This half of a robot's gear case holds the right-hand gear train and, with an opposite half that meets it at the centre plane, two motors. 30,000 a year.

Datum: right motor's axis; x aft, z toward the belly, y outward from the centre plane.
- Motors: cans 20.4 wide, 15.4 over flats, 25.1 long, with 6.15 bosses. The right one's nose face is at y = 14. The other, at x = -22, has its rear face at y = 11.1 and a 2.1 boss.
- Gears on fixed 2 mm steel pins at x = 9.45, 18.9, 28.35 and 38.13; inner faces at y = 21.4, 19.7, 15.3 and 15.3. Pins are 10, 10, 14 and 14 long and end by y = 26.4.
- Output shaft: 3 mm, at x = 46.33, z = 6.8, from y = 11.5; its gear starts at y = 15.3.
- A cover meets the half at y = 20 and backs the pins.
- A screw well of the robot's deck, 6.6 across, stands along z at x = 34.83, y = 7.6.
- Room: z = -9.0 to 8.9 forward of x = 19.
- Stall: up to 80 N on the last pin.

All seats face along y, so the half draws from a plain two-part mould. ABS is rigid enough and takes tapping screws.

A 1 mm plate at y = 14 has the gear tray outside and the motor seats inside. The right motor's nose boss sits in a bore in the plate, with ribs on the can's flats against turning. A short cup takes the other motor's rear boss.

Pins are pressed at least 3 mm deep. For the 14 mm pins the plate is too thin, so bosses run on 3 mm behind it. The 80 N acts 3.9 mm from the middle of the last seat, and the pin meets the cover near its tip, where the cover's drafted bore is tightest, 12.3 mm from there. So the cover takes 80 × 3.9 / 12.3 = 25 N, which leaves 55 / (2 × 3) = 9 MPa on average in the last seat. The two outer gears' pins stand in raised bosses that also set the gears' height.

The output shaft's inner bearing is a 3.12 mm bore, open at its end. Two pillars meet the opposite half with spigot sockets and screw holes. Two corner bosses with 4 mm spigots locate the cover and take its screws.

CAD program (build123d, mm):

```python
"""Right case half."""

import functools
from math import acos, atan2, cos, degrees, dist, pi, radians, sin, sqrt, tan
from build123d import *

LEFT, RIGHT = 1, -1
WALL, RIB, DRAFT, LEAST_DRAFT, LEAD_IN, INSIDE_R = 1.2, 1.0, 0.75, 0.6, 0.3, 0.3
CORNER_R = WALL / 2  # inside, where two walls meet; the roots of the pillars and of the two tall pin bosses have INSIDE_R
PIN_PRESS = 0.03
SPROCKET = (81.5, 21)
MOTOR_D = 20.4
MOTOR_FLATS = 15.4
MOTOR_L = 25.1
MOTOR_BOSS_D = 6.15
MOTOR_SHAFT_L = 11.8
PINION, WHEEL, MOTOR_IDLER = (9, 0.5, 0.4), (28, 0.5, 0), (22, 0.5, 0)
FINAL_PINION, IDLER_GEAR, OUTPUT_GEAR = (10, 0.6, 0.3), (22, 0.6, 0), (13, 0.6, 0.25)
GEAR_Z, GEAR_Y, SECOND_GEAR_Y, FIRST_GEAR_Y, GEAR_PLAY, BORE_PLAY = 14.2, 15.3, 19.7, 21.4, 0.1, 0.12
MOTOR_PINION_W, PINION_W, GEAR_W, FINAL_PINION_W, FINAL_GEAR_W, IDLER_GEAR_W, OUTPUT_W = 3.5, 2.9, 1.4, 4.5, 2.5, 4.2, 4.4
PIN_D = 2
PIN_L = 10
LONG_PIN_L = 14
PIN_Y1 = 26.4
PIN_BOSS_D = 4
PIN_FLOOR = 0.9
PIN_OVERLENGTH = {PIN_L: 0.25, LONG_PIN_L: 0.5}  # the most that ISO 2338 allows
SHAFT_D = 3
SHAFT_Y0 = 11.5
PLATE_Y = 14
SPLIT_Y = 20
CASE_WALL = 1
CASE_R, CASE_X0, CASE_X1, CASE_HALF = 3.3, -0.3, 83, 8.8
CASE_Z0, CASE_Z1 = GEAR_Z - CASE_HALF, GEAR_Z + CASE_HALF
BUSH_D = 5.4
OUTPUT_ROOM_R = 5.85
THROAT_X = 72
THROAT_R = 3
CASE_SCREWS = [(CASE_X0, CASE_Z1 - CASE_R), (CASE_X1, CASE_Z0 + CASE_R)]
PILLARS, PILLAR_D, SPIGOT_D, SPIGOT_H = [(0.2, 9.1), (58, 9.1)], 6.4, 4, 1
SPIGOT_FLOAT = 0.3  # each way, in the cover's slot at the bow; the spigot beside the output sets the cover lengthwise
CASE_CORNER_R = 0.4  # at floor and roof; it leaves 0.2 to the gears' tips
PILOT_D = 1.5
CLEAR_D = 2.2
BOSS_D = 4.4
WELL_D = 4.2
PILOT_DEPTH = 6.6
FOOT = (Align.CENTER, Align.CENTER, Align.MIN)


def polar(r, angle, centre=(0, 0)):
    return centre[0] + r * cos(angle), centre[1] + r * sin(angle)


def tangents(circles):
    """The outward direction of each straight of a band laid anticlockwise round circles (x, y, r); r < 0 is a hollow."""
    return [atan2(b[1] - a[1], b[0] - a[0]) - acos((a[2] - b[2]) / dist(a[:2], b[:2]))
            for a, b in zip(circles, circles[1:] + circles[:1])]


def band(circles, grow=0.0):
    """The face inside that band, grown all round."""
    ways = tangents(circles)
    with BuildSketch() as sketch:
        with BuildLine():
            for k, (x, y, r) in enumerate(circles):
                following = circles[(k + 1) % len(circles)]
                sweep = (ways[k] - ways[k - 1]) % (2 * pi) - (2 * pi if r < 0 else 0)
                ThreePointArc(*[polar(r + grow, ways[k - 1] + sweep * t, (x, y)) for t in (0, 0.5, 1)])
                Line(polar(r + grow, ways[k], (x, y)), polar(following[2] + grow, ways[k], following))
        make_face()
    return sketch.sketch


def raised(sketch, z0, z1, draft=0.0, mode=Mode.ADD):
    """Extrudes a sketch of the XY plane from z0 to z1, narrowing by the draft."""
    extrude(Pos(0, 0, z0) * sketch, amount=abs(z1 - z0), dir=(0, 0, 1 if z1 > z0 else -1), taper=draft, mode=mode)


def peg(d, length, mode=Mode.ADD, draft=DRAFT):
    """A round boss or hole on the current locations, d across where it starts."""
    if draft:
        Cone(d / 2, d / 2 - length * tan(radians(draft)), length, align=FOOT, mode=mode)
    else:
        Cylinder(d / 2, length, align=FOOT, mode=mode)


def block(length, width, height, mode=Mode.ADD, draft=DRAFT):
    """A drafted rib or pocket on the current locations, length by width where it starts."""
    add(Solid.extrude_taper(Face.make_rect(length, width), (0, 0, height), draft), mode=mode)


def bore(d, length, draft=LEAST_DRAFT):
    """A bore, d across at its far end, with a lead-in at its mouth, on the current locations."""
    mouth = d / 2 + length * tan(radians(draft))
    add(turned([(0, 0), (mouth + LEAD_IN * 0.7, 0), (mouth, LEAD_IN), (d / 2, length), (0, length)]), mode=Mode.SUBTRACT)


def stub(d, length, draft=0.0):
    """A journal, d across at its end, where it has a lead-in, on the current locations."""
    root = d / 2 + length * tan(radians(draft))
    add(turned([(0, 0), (root, 0), (d / 2, length - LEAD_IN / 2), (d / 2 - LEAD_IN / 2, length), (0, length)]))


def turned(profile):
    """The solid of revolution of points (r, z)."""
    return Solid.revolve(Face(Wire.make_polygon([(r, 0, z) for r, z in profile])), 360, Axis.Z)


def up(points, z):
    return Locations(*[(x, y, z) for x, y in points])


def down(points, z):
    return Locations(*[Location((x, y, z), (180, 0, 0)) for x, y in points])


def edges_at(shape, z):
    return shape.edges().filter_by(Plane.XY).filter_by_position(Axis.Z, z - 0.01, z + 0.01)


def roots(shape, z, points):
    """The circles in which the bosses at these points stand on a wall at z."""
    circles = edges_at(shape, z).filter_by(GeomType.CIRCLE).filter_by(lambda edge: edge.is_closed)
    return [circles.filter_by(lambda edge: dist(tuple(edge.arc_center)[:2], p) < 0.01).sort_by(SortBy.RADIUS)[-1] for p in points]


GEARS = {"Output gear": (None, OUTPUT_GEAR, OUTPUT_W), "Idler gear": (IDLER_GEAR, IDLER_GEAR, IDLER_GEAR_W),
         "Final gear": (FINAL_PINION, WHEEL, FINAL_PINION_W + FINAL_GEAR_W), "Compound gear": (PINION, WHEEL, PINION_W + GEAR_W),
         "Motor idler": (MOTOR_IDLER, MOTOR_IDLER, PINION_W + GEAR_W), "Motor pinion": (PINION, None, MOTOR_PINION_W)}


@functools.cache
def train(side):
    """One side's gears from the output back to the motor: (kind, (x, z), y, angle, its turns for one of the gear that it drives).

    The left motor lies ahead of the right one, so its pinion drives through two idlers.
    """
    kinds = [("Idler gear", GEAR_Y), ("Final gear", GEAR_Y), ("Compound gear", SECOND_GEAR_Y), ("Compound gear", FIRST_GEAR_Y)]
    kinds += [("Motor idler", FIRST_GEAR_Y)] * (2 if side == LEFT else 0) + [("Motor pinion", PLATE_Y + MOTOR_SHAFT_L - MOTOR_PINION_W)]
    gears = [("Output gear", SPROCKET, GEAR_Y, 0, None)]
    for kind, y in kinds:
        last, (x0, z0), _, angle, _ = gears[-1]
        (teeth, module, shift), (driven, _, driven_shift) = GEARS[kind][0], GEARS[last][1]
        x = x0 - sqrt((module * ((teeth + driven) / 2 + shift + driven_shift)) ** 2 - (GEAR_Z - z0) ** 2)
        line = degrees(atan2(GEAR_Z - z0, x - x0))
        gears.append((kind, (x, GEAR_Z), y, line + 180 + 180 / teeth - (angle - line) * driven / teeth, -driven / teeth))
    return gears


def motor_at(side):
    return train(side)[-1][1]


def pinned_gears(side):
    """Each gear that runs on a pin: its place, its inner and outer face, and its pin's length."""
    return [(p, y, y + GEARS[kind][2], LONG_PIN_L if y == GEAR_Y else PIN_L) for kind, p, y, _, _ in train(side)[1:-1]]


def pin_foot(length):
    """The floor that a gear pin is pressed to; the longest of its size then ends at PIN_Y1."""
    return PIN_Y1 - length - PIN_OVERLENGTH[length]


def case_outline(output_r, grow=0.0):
    """The gear case seen from the side, with a lobe round the output."""
    front, rear = [(*p, CASE_R) for p in CASE_SCREWS]
    return band([(CASE_X0, CASE_Z0 + CASE_R, CASE_R), rear, (*SPROCKET, output_r), (THROAT_X, CASE_Z1 + THROAT_R, -THROAT_R), front], grow)


def tray_outline(grow=0.0):
    return case_outline(OUTPUT_ROOM_R, grow)


def at_case_screws(d, travel=SPIGOT_FLOAT):
    """A round of d at the rear screw, and at the front one a slot that points to it."""
    (x0, z0), (x1, z1) = CASE_SCREWS
    with BuildSketch() as sketch:
        with Locations((x1, z1)):
            Circle(d / 2)
        with Locations((x0, z0)):
            SlotOverall(d + 2 * travel, d, rotation=degrees(atan2(z1 - z0, x1 - x0)))
    return sketch.sketch


def case_hollow(outline, bosses, bottom):
    """The inside of a tray or hood, from the split to its bottom. The screws' bosses blend into its wall, and that into the bottom."""
    with BuildPart() as hollow:
        with BuildSketch() as mouth:
            add(outline)
            add(bosses, mode=Mode.SUBTRACT)
            fillet(mouth.vertices().filter_by(lambda corner: max(outline.wire().distance_to(corner), bosses.distance_to(corner)) < 0.01), CORNER_R)
        raised(mouth.sketch, SPLIT_Y, bottom, LEAST_DRAFT)
        fillet(edges_at(hollow, bottom), CASE_CORNER_R)
    return hollow.part


def pillar_floor(side):
    """Where the coring of a half's pillars ends: under the screw's head, or past its tip."""
    return SPIGOT_H + GEAR_PLAY + WALL if side == RIGHT else PILOT_DEPTH


def case_half(side):
    """x runs aft, y toward the belly and z outward from the centre plane; the right motor's axis is at x = 35.17, y = 14.2. It seats its own motor's nose and the other's rear boss."""
    floor, motor = PLATE_Y + CASE_WALL, motor_at(side)
    with BuildPart() as half:
        raised(tray_outline(), PLATE_Y, SPLIT_Y, LEAST_DRAFT)
        add(case_hollow(tray_outline(-CASE_WALL), at_case_screws(BOSS_D + 0.7, 0), floor), mode=Mode.SUBTRACT)
        # motor seats: ribs on the flats, and a cup
        with down([(motor[0], motor[1] + s * (MOTOR_FLATS / 2 + GEAR_PLAY + RIB / 2)) for s in (1, -1)], PLATE_Y):
            block(MOTOR_D / 2, RIB, 2.5, draft=0)
        with up([motor], PLATE_Y):
            bore(MOTOR_BOSS_D + GEAR_PLAY, WALL, 0)
        with up([motor_at(-side)], MOTOR_L - PLATE_Y):
            peg(MOTOR_BOSS_D + 2 * RIB, 2 * PLATE_Y - MOTOR_L, draft=0)
            bore(MOTOR_BOSS_D + GEAR_PLAY, 2 * PLATE_Y - MOTOR_L, 0)
        # press seats of the gear pins; those of the long pins run on into bosses behind the plate, chamfered to clear the deck's wells
        for point, inner, _, length in pinned_gears(side):
            with down([point], inner - GEAR_PLAY):
                peg(PIN_BOSS_D, inner - GEAR_PLAY - floor, draft=-LEAST_DRAFT)
            if length == LONG_PIN_L:
                with down([point], PLATE_Y):
                    peg(BOSS_D, PLATE_Y - pin_foot(length) + PIN_FLOOR)
                chamfer(half.edges(Select.LAST).filter_by(GeomType.CIRCLE).sort_by(Axis.Z)[0], 2 * LEAD_IN)
            with down([point], inner - GEAR_PLAY):
                bore(PIN_D - PIN_PRESS, inner - GEAR_PLAY - pin_foot(length), 0)
        # the output shaft's inner bearing, open at its end
        with down([SPROCKET], PLATE_Y):
            peg(BUSH_D, PLATE_Y - SHAFT_Y0)
        with down([SPROCKET], GEAR_Y - GEAR_PLAY):
            peg(BUSH_D, GEAR_Y - GEAR_PLAY - floor, draft=0)
            bore(SHAFT_D + BORE_PLAY, GEAR_Y - SHAFT_Y0)
        # the cover's screws go into bosses at opposite corners, whose spigots locate it
        with up(CASE_SCREWS, SPLIT_Y):
            stub(SPIGOT_D, SPIGOT_H)
        with down(CASE_SCREWS, SPLIT_Y + SPIGOT_H):
            bore(PILOT_D, SPLIT_Y + SPIGOT_H - floor)
        # pillars that meet the other half's
        with up(PILLARS, 0):
            peg(PILLAR_D - 0.3, PLATE_Y, draft=-DRAFT)
        fillet(roots(half, PLATE_Y, PILLARS) + roots(half, floor, [p for p, inner, _, _ in pinned_gears(side) if inner > floor + RIB]), INSIDE_R)
        with up(PILLARS, pillar_floor(side)):
            peg(WELL_D - 0.1, floor - pillar_floor(side), Mode.SUBTRACT, -DRAFT)
        if side == RIGHT:
            with up(PILLARS, 0):
                peg(SPIGOT_D + GEAR_PLAY, SPIGOT_H + GEAR_PLAY, Mode.SUBTRACT, 0)
                peg(CLEAR_D, pillar_floor(side), Mode.SUBTRACT, 0)
        else:
            with down(PILLARS, 0):
                stub(SPIGOT_D, SPIGOT_H + GEAR_PLAY)
            with up(PILLARS, -SPIGOT_H - GEAR_PLAY):
                bore(PILOT_D, pillar_floor(side) + SPIGOT_H + GEAR_PLAY)
            mirror(about=Plane.XY, mode=Mode.REPLACE)
    return half.part


@functools.cache
def make_right_case_half():
    return case_half(RIGHT)


result = make_right_case_half()
```
